- Job: carry gas from one surface-mounted component to the next, 30.5 mm along a line. 12,000 a year.
- Datum: top face, midway between the two component centres; x runs with the gas.
- Components above: the first gives out gas at x = -7.5, the second takes it at x = 15.25. Their bases end at x = -1 and +1. Their M4 screws come down at x = ±4.35, y = ±10.9 and reach 4.9 mm below the top face.
- Port seals: metal C-rings, 7.2 mm outside and 1.6 mm high, in 0.076 mm foil. Each component has a recess 7.4 x 0.6 mm. The closed seal space must be 1.276 mm high and reachable by test helium.
- Deck: 15 mm below the datum, with tapped M3 holes at x = 0, y = ±6.5. Position within 0.1 mm.
- Free room: x = -11.6 to 19.4, y = ±16.
- Gas: O2, CF4 or nitrogen, vacuum to 10 bar, 30 standard litres a minute. No lubricant.

Two ports 22.75 mm apart must be joined inside a block 15 mm high, by holes that a drill can reach. I mill the block from 316L bar and electropolish it, as it touches process gas.

- **Passage:** two 3 mm holes start in the ports and slant down at about 45° to meet in a V. No plug or weld is needed, and about 1.7 mm of floor remains.
- **Tongue:** the main body is 22.2 mm long and ends at x = 11.1, short of the second port. A tongue 10 mm wide carries that port, with 1.3 mm of metal on each side of its seal recess. It is full height, so it rests on the deck.
- **Seals:** 0.6 mm recesses complete the 1.276 mm space. A groove 3 mm wide leads from each recess to the block's end for helium.
- **Fixing:** two M3 screws go down from above. Their heads lie partly under the component bases, so they sit in 3.5 mm counterbores. The 3.2 mm holes hold position within 0.1 mm.

CAD program (CadQuery, mm):

```python
"""Flow block. Its origin is on the underside, 15 mm below the datum; z points up."""

from math import radians, tan
import cadquery as cq

PITCH = 30.5
BASE = 28.5
BOLT = 10.9
PORT = 7.75
BORE = 4.6
SEAL_D = 7.4
SEAL_DEEP = 0.6
CLOSE_M3 = 3.2
CORE_M4 = 3.3
TAP_DEEP = 7
CORE_DEEP = 9.5
POINT = tan(radians(31))  # a drill's point, per mm of radius
PILOT, VEE_D, VEE_Z = 2, 3, 3  # slanted passages, and the height at which they meet
BLOCK_H = 15
BLOCK_CORNER = 0.5
MOUNT_Y = 6.5
MOUNT_SINK = 6
MOUNT_DEEP = 3.5
LAND, LEAK_W, LEAK_DEEP = 3.6, 3, 0.4  # from a port to the end of its block, and the leak-test groove there
TONGUE_W, TONGUE_R = 10, 5.5  # carries the centre port across the gap between two blocks
CENTRE = PITCH / 2  # from the middle of a block to a centre port, then to a side port, screws and ends
NEAR = CENTRE - PORT
INNER = CENTRE - BOLT
END = NEAR + LAND
FLOW = dict(ends=(-END, END), ports=(-NEAR, CENTRE), bolts=[(-INNER, BOLT), (INNER, BOLT)])


def drilled(at, along, d, depth):
    r = d / 2
    drill = (
        cq.Workplane("XZ")
        .polyline([(0, 0), (r, 0), (r, depth), (0, depth + r * POINT)])
        .close()
        .revolve()
    )
    return drill.val().moved(cq.Plane(origin=at, normal=along).location)


def slant(start, end):
    """A slanted hole between two points (x, z): at, along, d, depth."""
    way = cq.Vector(end[0] - start[0], 0, end[1] - start[1])
    return (start[0], 0, start[1]), way.normalized().toTuple(), VEE_D, way.Length + 0.3


def vee(xs, z=BLOCK_H - SEAL_DEEP, low=VEE_Z):
    """Two slanted holes that meet between two ports."""
    return [slant((x, z), (sum(xs) / 2, low)) for x in xs]


def block(ends, ports, bolts):
    """Its screws place it within 0.1; the two seals of a component allow 0.4."""
    body = (
        cq.Workplane("XY")
        .box(ends[1] - ends[0], BASE, BLOCK_H, centered=(True, True, False))
        .translate((sum(ends) / 2, 0, 0))
        .edges("|Z")
        .chamfer(BLOCK_CORNER)
    )
    # the tongue stands on the deck, which the next block's screws hold up under it
    tongue = cq.Workplane("XY").box(CENTRE + LAND, TONGUE_W, BLOCK_H, centered=(False, True, False))
    body = (
        body.union(tongue)
        .edges("|Z")
        .edges(cq.selectors.BoxSelector((END - 1, -TONGUE_W, -1), (END + 1, TONGUE_W, BLOCK_H + 1)))
        .fillet(TONGUE_R)
    )

    body = (
        body.faces(">Z")
        .workplane(origin=(0, 0, BLOCK_H))
        .pushPoints([(0, -MOUNT_Y), (0, MOUNT_Y)])
        .cboreHole(CLOSE_M3, MOUNT_SINK, MOUNT_DEEP)
        .pushPoints([(x, 0) for x in ports])
        .hole(SEAL_D, SEAL_DEEP)
    )

    taps = [(x, side * y) for x, y in bolts for side in (-1, 1)]
    for x, y in taps:
        body = body.cut(drilled((x, y, BLOCK_H), (0, 0, -1), CORE_M4, CORE_DEEP))
    body = body.cut(
        cq.Workplane("XY", origin=(0, 0, BLOCK_H)).pushPoints(taps).circle(2).extrude(-TAP_DEEP)
    )

    for x in ports:
        leak = (
            cq.Workplane("XY")
            .box(SEAL_D, LEAK_W, LEAK_DEEP, centered=(False, True, False))
            .translate((x if x > 0 else x - SEAL_D, 0, BLOCK_H - LEAK_DEEP))
        )
        body = body.cut(leak).cut(drilled((x, 0, BLOCK_H), (0, 0, -1), BORE, PILOT))

    for hole in vee(ports):
        body = body.cut(drilled(*hole))
    return body


result = block(**FLOW)
```
